Open-topped base of a toy stunt car; everything mounts on it. Millimetres: x from the centre plane, y behind the front axle, z above ground.

- Body: screws from below at (±28.8,33.5,55), (±30.6,114.7,62).
- Front gearbox: 48.4×12 under an axis from (0,0,36) rising 20° rearward, 14.8 to 66.6 along it; front collar radius 15.5 above, 11.8 below. Lugs 2 below it, x ±28.7, 25 and 46 along.
- Rear gearbox, lowered in with its 3 mm axle (y 94, z 36): feet (-7,101.5,35), (21.8,87.5,35); lowest point z 24.
- Axle-opening covers: feet (29.3,86.5,40), (-29.3,101.5,40).
- Battery 52×44×14.7 underneath; door screw (0,57.9), two 9 mm rear tabs at x ±14.
- Switch board: screws (7,61,31), (19.4,48.6,31), (19,76,31); parts reach down at (14.5,42), (16,55), (26.7,75.6).
- Upright receiver 51×34×1.2, front face y 114.2.
- Speaker Ø27 at (-7.5,44); lamps Ø3 at (±33,14.4,52).
- Behind and below the rear axle, stay within 35 of it.
- Five 850 mm drops; 200,000 yearly.

The tub must locate two gearboxes at different angles, hold the electronics and survive drops. ABS is tough and moulds well at this volume. Walls are 1.5 mm.

The front is a tray tilted 20 degrees, so the gearbox lugs sit flat on it, with a well between for the box. The rear is a level floor at z 24. The battery box hangs below it to z 6.8. Its lower rear edge is about 33.5 mm from the rear axle, inside the limit.

The axle slots and lamp seats are open to the rim. The rear gearbox drops in with its axle fitted, and the tool needs no slides there. Only the door's tab slots need one.

Shell screws go up 8 mm towers. Their 5.3 mm bores pass the screw heads to a 1.5 mm seat near the top, so short screws reach the body.

Windows in the floor pass the switch, the charging socket, the pack's plug and the gearbox's lowest lobe. Tapered slots wedge the receiver upright.

CAD program (CadQuery, mm):

```python
"""Tub."""

import math
import cadquery as cq

TYRE_R = 36
WHEELBASE = 94
AXLE_Z = TYRE_R
ROLL_TILT = 20  # the axis of the front gearbox, here called the roll gearbox, rises to the rear
ROLL_FRAME = cq.Location((0, 0, AXLE_Z), (1, 0, 0), ROLL_TILT)  # y runs back along the roll axis
WALL, DRAFT, FINE_DRAFT, LEAD_IN = 1.5, 1, 0.6, 0.3
SCREW = dict(d=2.6, length=8, head=4.9, high=2.2, pilot=2.1, clear=2.9, boss=5.5)
SMALL_SCREW = dict(d=2.2, length=6.5, head=4.2, high=1.8, pilot=1.75, clear=2.5, boss=4.6)
CAPTIVE_SCREW = dict(SCREW, length=14, pitch=1.17, neck=(1.9, 7.5), clear=2.2)  # the door's: its neck turns in a hole that is smaller than its thread
TOWER_D, TOWER_BORE = 8, 5.3  # sunk screw seats
REAR_AXLE_D = 3
FACE = 2.5
WHEEL_GAP = 1.4  # between gear wheels that overlap in the rear gearbox, here called the drive gearbox
OUTPUT_FACE = 4
COLLAR_R = 15.5
BOX_H = 12
LUG_X = 28.7
LUG_Y = (25, 46)
LUG_T = 2
CASE_WALL = 1.4
GEAR_1_Z = 2.6
GEAR_2_Z = GEAR_1_Z + FACE + WHEEL_GAP
GEAR_2_PINION_L = WHEEL_GAP + OUTPUT_FACE + 0.5
CHAMBER_H = GEAR_2_Z + FACE + GEAR_2_PINION_L + 0.3
FOOT_OFFSET = 7.5
FOOT_Z = (-7, 21.8)
FOOT_T = 2
FLOOR_Z, RIM_Z, NOSE_Y, TRAY_HALF, NOSE_R, WELL_HALF = 24, 55, 12.9, 33.1, 4.8, 26
TRAY_Z = -LUG_T - WALL
REAR_HALF, REAR_Y, TUB_REAR_Z, ARCH_R = 35.4, (62, 119.5), 65.9, 39.5
BAY_HALF, BAY_Y, BAY_Z = 33, (62.5, 110.3), 6.8
BATTERY = (52, 44, 14.7)
BATTERY_PLAY = 0.4
PAD_T = 1.5
BATTERY_X = WALL - BAY_HALF + BATTERY_PLAY + BATTERY[0] / 2
DOOR_SCREW_Y = 57.9
DOOR_CUP = 3.8
TAB_X = 14
TAB_W = 9
PACK_STOPS = (67, 104.2)  # two ribs beside the pack
SHELL_SCREWS = [(s * x, y, z) for x, y, z in ((28.8, 33.5, RIM_Z), (30.6, 114.7, 62)) for s in (-1, 1)]
NOSE_LED = (14.4, 52)
LED_D = 3
SLOT_W, SIDE_FOOT = 11.6, (29.3, 40)
SPEAKER_AT = (-7.5, 44)
SPEAKER_D = 27
SWITCH_BOARD_Z = 31
SWITCH_SCREWS = [(7, 61), (19.4, 48.6), (19, 76)]
SWITCH_AT = (14.5, 42)
SWITCH_BODY = (12.7, 6.7, 6.5)
USB_AT, USB_BODY = (16, 55), (7.5, 2.5, 7)
PACK_HEADER_AT = (26.7, 75.6)
VH_W = 7.9
VH_DEPTH = (-2, 4.8)
VH_LATCH = -5.7
BOARD, BOARD_Y, BOARD_T, BOARD_SLOT_H = (51, 34), 115.4, 1.2, 14


def slope(degrees):
    return math.tan(math.radians(degrees))


def both(points):
    """Points and their mirror images across x = 0."""
    return [(s * p[0], *p[1:]) for p in points for s in (-1, 1)]


def block(x0, x1, y0, y1, root, tip, r=0, draft=0, level=None):
    """A drafted block. Its sizes hold at the root, or at the height level."""
    more = 0 if level is None else abs(level - root) * slope(draft)
    sketch = cq.Sketch().rect(abs(x1 - x0) + 2 * more, y1 - y0 + 2 * more)
    if r:
        sketch = sketch.vertices().fillet(r + more)
    plane = cq.Plane(((x0 + x1) / 2, (y0 + y1) / 2, root), (1, 0, 0), (0, 0, tip - root))
    return cq.Workplane(plane).placeSketch(sketch).extrude(abs(tip - root), taper=draft)


def post(at, d, root, tip, draft=FINE_DRAFT):
    """A round boss or core pin along z, d across at its tip."""
    foot, way, high = cq.Vector(at[0], at[1], root), cq.Vector(0, 0, math.copysign(1, tip - root)), abs(tip - root)
    if draft:
        return cq.Workplane(obj=cq.Solid.makeCone(d / 2 + high * slope(draft), d / 2, high, foot, way))
    return cq.Workplane(obj=cq.Solid.makeCylinder(d / 2, high, foot, way))


def turned(profile, at=(0, 0)):
    """A profile of (radius, z) revolved about z."""
    return cq.Workplane("XZ").polyline(profile).close().revolve(360, (0, 0), (0, 1)).translate((at[0], at[1], 0))


def pilot(at, screw, mouth, end):
    """The drafted hole for a tapping screw, to size at half the screw's length."""
    r = screw["pilot"] / 2 + screw["length"] / 2 * slope(FINE_DRAFT)
    return turned([(0, mouth), (r + LEAD_IN, mouth), (r, mouth + math.copysign(LEAD_IN, end - mouth)), (r - abs(end - mouth) * slope(FINE_DRAFT), end), (0, end)], at)


def rod_y(x, d, y0, y1, z=0):
    return cq.Workplane(obj=cq.Solid.makeCylinder(d / 2, y1 - y0, cq.Vector(x, y0, z), cq.Vector(0, 1, 0)))


def rod_x(y, z, d, x0, x1):
    return cq.Workplane(obj=cq.Solid.makeCylinder(d / 2, abs(x1 - x0), cq.Vector(min(x0, x1), y, z), cq.Vector(1, 0, 0)))


def side_view(points, half=60):
    """A profile of (y, z) extruded right across the car."""
    return cq.Workplane("YZ").polyline(points).close().extrude(half, both=True)


def mirrored(body):
    return body.mirror("YZ", union=True)


def rolled(body):
    """A body drawn in the frame of the roll gearbox, put in its place in the car."""
    return cq.Workplane(obj=body.val().moved(ROLL_FRAME))


def lug_places():
    return both([(LUG_X, y) for y in LUG_Y])


def foot_screws():
    return [(FOOT_Z[0], WHEELBASE + FOOT_OFFSET), (FOOT_Z[1], WHEELBASE - FOOT_OFFSET + 1)]


def side_screws():
    return [(s * SIDE_FOOT[0], WHEELBASE - s * FOOT_OFFSET) for s in (1, -1)]


def tub_body(inset=0):
    """The nose tray, the well of the roll gearbox and the rear box, open above."""
    tray = rolled(block(inset - TRAY_HALF, TRAY_HALF - inset, NOSE_Y + inset, 100, 45, TRAY_Z + inset, NOSE_R - inset, DRAFT, level=TRAY_Z))
    well = rolled(block(inset - WELL_HALF, WELL_HALF - inset, NOSE_Y + inset, 100, 45, -50, 3 - inset, DRAFT, level=TRAY_Z))
    front = tray.union(well).intersect(block(-50, 50, -30, REAR_Y[0] + 4, FLOOR_Z + inset, 80))
    return front.union(block(inset - REAR_HALF, REAR_HALF - inset, REAR_Y[0] + inset, REAR_Y[1] - inset, 80, FLOOR_Z + inset, 5.4 - inset, FINE_DRAFT, level=FLOOR_Z))


def below_rim():
    """All that lies under the tub's rim, which follows the wheel arch and drops under the shell's rear edge."""
    wheel_arch = rod_x(WHEELBASE, AXLE_Z, 2 * ARCH_R + 1, -80, 80).intersect(side_view([(40, 50), (REAR_Y[1] - 2, 50), (REAR_Y[1] - 4, 80), (40, 80)], 80))
    return side_view([(-40, -40), (170, -40), (170, TUB_REAR_Z), (WHEELBASE, TUB_REAR_Z), (WHEELBASE, 60), (56, 60), (45, RIM_Z), (-40, RIM_Z)], 80).union(wheel_arch)


def bay(inset=0):
    """The battery box at inset 0, the room in it at WALL."""
    if inset:
        return block(inset - BAY_HALF, BAY_HALF - inset, BAY_Y[0] + inset, BAY_Y[1] - inset, BAY_Z, FLOOR_Z, 0.8, FINE_DRAFT, level=FLOOR_Z)
    return block(-BAY_HALF - 0.4, BAY_HALF + 0.4, BAY_Y[0] - 0.4, BAY_Y[1] + 0.4, FLOOR_Z + 0.5, BAY_Z, 2.5, FINE_DRAFT)


def tub_notches():
    """What is open to the rim: the seat of the gearbox's collar, the nose lamps' seats and the slots for the axle."""
    collar = rolled(rod_y(0, 2 * BOX_H, 0, NOSE_Y + 2).union(block(-COLLAR_R - 0.3, COLLAR_R + 0.3, 0, NOSE_Y + 2, 30, -0.2, 0, FINE_DRAFT, level=0)))
    y, z = NOSE_LED
    r = LED_D / 2 + 0.05
    lamp = rod_x(y, z, 2 * r, TRAY_HALF - 3, TRAY_HALF + 3).union(block(TRAY_HALF - 3, TRAY_HALF + 3, y - r, y + r, RIM_Z + 1, z, 0, 2, level=z))
    x0, x1 = REAR_HALF - 2.5, REAR_HALF + 2.5
    slot = block(x0, x1, WHEELBASE - SLOT_W / 2, WHEELBASE + SLOT_W / 2, 80, AXLE_Z, 0, FINE_DRAFT, level=AXLE_Z).union(rod_x(WHEELBASE, AXLE_Z, REAR_AXLE_D + 0.4, x0, x1))
    return [collar, mirrored(lamp), mirrored(slot)]


def tab_slots():
    return mirrored(block(TAB_X - TAB_W / 2 - 0.3, TAB_X + TAB_W / 2 + 0.3, BAY_Y[1] - 3, BAY_Y[1] + 1, BAY_Z + WALL - 0.1, BAY_Z + 2 * WALL + 0.3))


def lug_holes():
    """Drawn along z, and wide enough for screws that stand square to the tray."""
    places = [(ROLL_FRAME * cq.Location((x, y, TRAY_Z + WALL / 2))).toTuple()[0] for x, y in lug_places()]
    return [post((x, y), SCREW["d"] + 0.9, z + 1.6, z - 1.6, 0) for x, y, z in places]


def floor_windows():
    """For the switch, the charging socket, the pack's plug and the lowest lobe of the drive gearbox."""
    window = lambda at, length, width: block(at[0] - length / 2 - 0.3, at[0] + length / 2 + 0.3, at[1] - width / 2 - 0.3, at[1] + width / 2 + 0.3, FLOOR_Z, FLOOR_Z + WALL, 0.4)
    (x, y), plug = PACK_HEADER_AT, VH_DEPTH[1] - VH_LATCH
    return [window(SWITCH_AT, *SWITCH_BODY[:2]), window(USB_AT, *USB_BODY[:2]), window((x, y - VH_LATCH - plug / 2), VH_W, plug + 0.6),
            window(((CHAMBER_H + WALL - CASE_WALL) / 2, WHEELBASE), CHAMBER_H + WALL + CASE_WALL, 11.4)]


floor, (speaker_x, speaker_y) = FLOOR_Z + WALL, SPEAKER_AT
tub = tub_body().intersect(below_rim()).cut(tub_body(WALL))
mid_wall = tub_body(WALL / 2)
for x, y, top in SHELL_SCREWS:
    tub = tub.union(post((x, y), TOWER_D, FLOOR_Z, top).intersect(mid_wall))
    tub = tub.cut(post((x, y), TOWER_BORE, FLOOR_Z, top - WALL)).cut(post((x, y), SCREW["clear"], top - WALL, top, 0))

# battery box, with the door's boss and tab slots, and the pack's stops
tub = (
    tub.union(bay())
    .union(post((0, DOOR_SCREW_Y), SCREW["boss"], FLOOR_Z, BAY_Z + DOOR_CUP))
    .union(block(-0.7, 0.7, DOOR_SCREW_Y + 2, BAY_Y[0] + 1, FLOOR_Z, BAY_Z + DOOR_CUP + 1, 0, FINE_DRAFT))
)
thread = BAY_Z + DOOR_CUP - WALL + CAPTIVE_SCREW["neck"][1]
tub = (
    tub.cut(bay(WALL))
    .cut(block(WALL - BAY_HALF - 0.2, BAY_HALF - WALL + 0.2, BAY_Y[0] - 1, BAY_Y[0] + 3, BAY_Z, BAY_Z + WALL))
    .cut(tab_slots())
    .cut(post((0, DOOR_SCREW_Y), SCREW["clear"], BAY_Z + DOOR_CUP, thread))
    .cut(pilot((0, DOOR_SCREW_Y), SCREW, thread, FLOOR_Z + 0.4))
)
for y in PACK_STOPS:
    tub = tub.union(block(BATTERY_X + BATTERY[0] / 2 + BATTERY_PLAY, BAY_HALF - 1, y, y + 1.1, FLOOR_Z + 0.5, FLOOR_Z - PAD_T - BATTERY[2] / 2, 0, FINE_DRAFT, level=FLOOR_Z))

# bosses for the drive gearbox, with their gussets, and for the side covers and the switch board
(x0, y0), (x1, y1) = foot_screws()
for a, b, y in ((x0 - 12, x0, y0), (x1, SIDE_FOOT[0], y1)):
    tub = tub.union(block(a, b, y - WALL / 2, y + WALL / 2, floor, AXLE_Z - FOOT_T / 2 - 0.3, 0, FINE_DRAFT))
for places, top, screw in ((foot_screws(), AXLE_Z - FOOT_T / 2, SCREW), (side_screws(), SIDE_FOOT[1], SCREW), (SWITCH_SCREWS, SWITCH_BOARD_Z, SMALL_SCREW)):
    for at in places:
        tub = tub.union(post(at, screw["boss"], floor, top))
    for at in places:
        tub = tub.cut(pilot(at, screw, top, floor - (screw is SMALL_SCREW) * 0.4))
for hole in lug_holes():
    tub = tub.cut(hole)

# slots for the receiver board
for x0, x1, y0, y1 in ((-1.6, 1, BOARD_Y - BOARD_T - 1.3, BOARD_Y - BOARD_T), (-5.2, -4, BOARD_Y, REAR_Y[1] - 1)):
    tub = tub.union(mirrored(block(BOARD[0] / 2 + x0, BOARD[0] / 2 + x1, y0, y1, floor, floor + BOARD_SLOT_H, 0, FINE_DRAFT, level=floor + 3)))
tub = tub.union(mirrored(block(BOARD[0] / 2 + 0.05, BOARD[0] / 2 + 1.7, BOARD_Y - BOARD_T - 1.3, REAR_Y[1] - 1, floor, floor + BOARD_SLOT_H, 0, FINE_DRAFT)))

# speaker's seat and slots
r = SPEAKER_D / 2 + 0.05
tub = tub.union(turned([(r - 1.2, floor), (r + 1.2, floor), (r + 1.1, floor + 2.8), (r + 0.15, floor + 2.8), (r, floor + 2.4), (r, floor + 0.6), (r - 1.2, floor + 0.6)], SPEAKER_AT))
for y, half in ((-8, 6), (-4, 9), (0, 10), (4, 9), (8, 6)):
    tub = tub.cut(block(speaker_x - half, speaker_x + half, speaker_y + y - 0.8, speaker_y + y + 0.8, FLOOR_Z, floor, 0.7))
for opening in [*floor_windows(), *tub_notches()]:
    tub = tub.cut(opening)

result = tub
```
